A drone's wall sensor has a single infrared receiver, which looks straight up from under a roof 1 mm thick, while the echoes arrive level from every side. Design the window that gathers them and sends them down through a 3.7 mm round hole in that roof; the receiver's top is 1.6 mm below the roof's upper face. It must stay in place in 10 g landings, keep dust out and stand no more than 2 mm proud, and 200,000 are needed a year.

Level light has to turn through 90°, from any direction, so the part is a body of revolution with a 45° cone sunk into its top. In polycarbonate, with a refractive index near 1.585, light is totally reflected beyond 39° from the normal. At 45° the bare cone is therefore a mirror and needs no coating.

The cone is 1.55 mm deep in a dome 1.6 mm high and 4.6 mm across. A 3.6 mm spigot, 1 mm long, centres it in the hole and ends flush with the roof's inside, 0.6 mm above the receiver. The shoulder around the spigot rests on the roof and takes the glue.

It is injection moulded in clear PC and parted at the shoulder, with slight draft on both sides of it. The outer top edge is rounded.

The part in FreeCAD (millimetres):

```python
"""Receiver dome."""

import FreeCAD as App
import Part
from FreeCAD import Vector

WALL = 1.0
DOME_D = 4.6
DOME_H = 1.6
DOME_SPIGOT, DOME_CONE = 3.6, 1.55  # the cone in its top reflects level echoes down to the receiver

r = DOME_D / 2
start = Vector(r - 0.5, 0, DOME_H)
end = Vector(r - 0.02, 0, DOME_H - 0.5)
outline = Part.makePolygon([
    end, Vector(r, 0, 0), Vector(DOME_SPIGOT / 2, 0, 0), Vector(DOME_SPIGOT / 2 - 0.02, 0, -WALL), Vector(0, 0, -WALL),
    Vector(0, 0, DOME_H - DOME_CONE), Vector(DOME_CONE, 0, DOME_H), start,
])

# the rounded shoulder leaves the flat top tangentially
chord = end - start
radius = chord.Length ** 2 / (2 * abs(chord.z))
center = start - Vector(0, 0, radius)
direction = (start - center) + (end - center)
middle = center + direction * (radius / direction.Length)
shoulder = Part.Arc(start, middle, end).toShape()

profile = Part.Face(Part.Wire(outline.Edges + [shoulder]))
dome = profile.revolve(Vector(0, 0, 0), Vector(0, 0, 1), 360)

result = dome
Part.show(result)
```
